- Drives a mower's generator by V-belt from the engine's crankshaft. One per machine, 300 a year.
- Shaft: 25.4 mm with a 6.35 mm square key. Above the pulley is a 35 mm shoulder; the key's rounded end stops 3 mm short of it. The cutter's hub begins 22 mm below the shoulder. One end bolt clamps all three together.
- Belt: narrow section XPZ, 800 long. The generator's pulley is 71 outside, 67 at the belt's pitch line.
- Speeds: engine 2,300 rpm; generator about 4,100.
- Power taken: 2.9 kW.
- A guard's walls stand 70 mm from the axis on both sides.
- Dust and some clippings get in. Blade strikes jolt the shaft.

The speeds ask for a ratio of about 1.8. On a 67 mm partner that is a 120 mm pitch diameter, so the outside is 124. This leaves 8 mm to the guard.

The pulley is also a spacer in the clamped stack, so it is solid and exactly 22 mm wide, with flat faces. The groove sits in the middle: 9.9 mm wide at the rim, 11 deep, with 38 degrees between its flanks, as the standard asks at this diameter. A groove of 36 degrees would be 2 degrees too narrow, so the belt would bear mostly on the upper part of its flanks and wear there. The belt's seating is still to be tested.

The torque is 2,900 W / 241 rad/s = 12 N m, which puts about 1 kN on the key. The key has 16 mm of straight flank in the pulley, so that is some 22 MPa, and the keyway is no worry. C45 is chosen because the bolt's whole clamp force passes through it and the belt wears the groove.

At 300 a year I turn it from 130 mm bar, since rolled 125 mm bar may come under 124, and broach the keyway; a casting would need a pattern and the same machining. It is zinc plated.

CAD program (OpenSCAD, mm):

```openscad
// Engine pulley. z = 0 is its lower face, on the cutter's hub; the shaft's shoulder is at z = 22.

$fn = 192;

CRANKSHAFT = 25.4;
CRANK_KEY = [6.35, 6.35];  // width, height
PULLEY_W = 22;
ENGINE_PULLEY_D = 124;
GROOVE_TOP = 9.9;
GROOVE_DEPTH = 11;
GROOVE_ANGLE = 19;  // each flank's lean, half of the 38 degrees between them

eps = 1;

// From the axis to the floor of a hub's keyway.
function keyway_top(shaft, key) = round((shaft / 2 + 0.45 * key[1] + 0.1) * 10) / 10;

function groove_half(depth) = GROOVE_TOP / 2 - depth * tan(GROOVE_ANGLE);

module keyway(shaft, key) {
    translate([0, -key[0] / 2, -eps])
        cube([keyway_top(shaft, key), key[0], PULLEY_W + 2 * eps]);
}

// Half section of the pulley, with its four edges broken.
module pulley_section(outside, bore, c = 0.5) {
    r_in = bore / 2;
    r = outside / 2;
    mid = PULLEY_W / 2;
    polygon([
        [r_in + c, 0],
        [r - c, 0],
        [r, c],
        [r, mid - groove_half(0)],
        [r - GROOVE_DEPTH, mid - groove_half(GROOVE_DEPTH)],
        [r - GROOVE_DEPTH, mid + groove_half(GROOVE_DEPTH)],
        [r, mid + groove_half(0)],
        [r, PULLEY_W - c],
        [r - c, PULLEY_W],
        [r_in + c, PULLEY_W],
        [r_in, PULLEY_W - c],
        [r_in, c]
    ]);
}

difference() {
    rotate_extrude() pulley_section(ENGINE_PULLEY_D, CRANKSHAFT);
    keyway(CRANKSHAFT, CRANK_KEY);
}
```
